Where a vacuum robot's dirt channel meets its removable dust bin, the joint must hold 2,200 Pa each time the bin is pushed home. The channel ends in a flat face 71 × 26.8 mm with a mouth 54 wide and 11.7 high. The bin's flat door has an opening of the same size, 1.5 higher. The bin moves square to both faces; they stand 3 mm apart when it is latched and 2.4 at its end stops. Coarse dirt passes through, and the hand should feel no more than about 10 N from all the bin's seals. One per robot, 100,000 a year.

The gap varies and the hand's force is limited, so the seal must be soft: PU foam that gives 10 kPa at a quarter squeezed. It is flat, and a steel-rule die cuts it from sheet.

At 4 mm thick it is squeezed by 25% in the latched position and by 40% at the stops, so it seals throughout and is never crushed solid. Its area of about 580 mm² then pushes back with 5.8 N when latched, which leaves some of the 10 N for other seals.

The hole is 55 by 12.7, larger than either mouth, because the two openings are offset in height. That leaves 0.5 at each side. In height the two openings together span 13.2, so the hole ends level with the top of the door's opening, and 0.5 of foam stands over the lower edge of the channel's mouth. That is little in the stream of dirt: the door's own lower edge stands 1 higher still.

The web is 4 mm all round, as wide as the foam is thick, so it does not fold over. The outline of 63 by 20.7 stays on the channel's face, where it is glued.

The model, in CadQuery:

```python
"""Throat gasket. x is measured from the robot's middle and y from the floor: the channel's mouth runs from x = 3 to 57 and from y = 28 to 39.7."""

import cadquery as cq

THROAT_X = 30
THROAT_Z = 33.3
THROAT_H = 15.8
GASKET_T = 4
GASKET_WEB = 4


def prism(u0, u1, v0, v1, height, radius):
    """A block on the XY plane with rounded upright edges."""
    return (
        cq.Workplane("XY")
        .center((u0 + u1) / 2, (v0 + v1) / 2)
        .rect(u1 - u0, v1 - v0)
        .extrude(height)
        .edges("|Z")
        .fillet(radius)
    )


GASKET_HOLE = (THROAT_X - 27.5, THROAT_X + 27.5, 28.5, THROAT_Z + THROAT_H / 2)
GASKET_BOX = [edge + way * GASKET_WEB for edge, way in zip(GASKET_HOLE, (-1, 1, -1, 1))]

gasket = prism(*GASKET_BOX, GASKET_T, 6).cut(prism(*GASKET_HOLE, GASKET_T, 2))

result = gasket
```
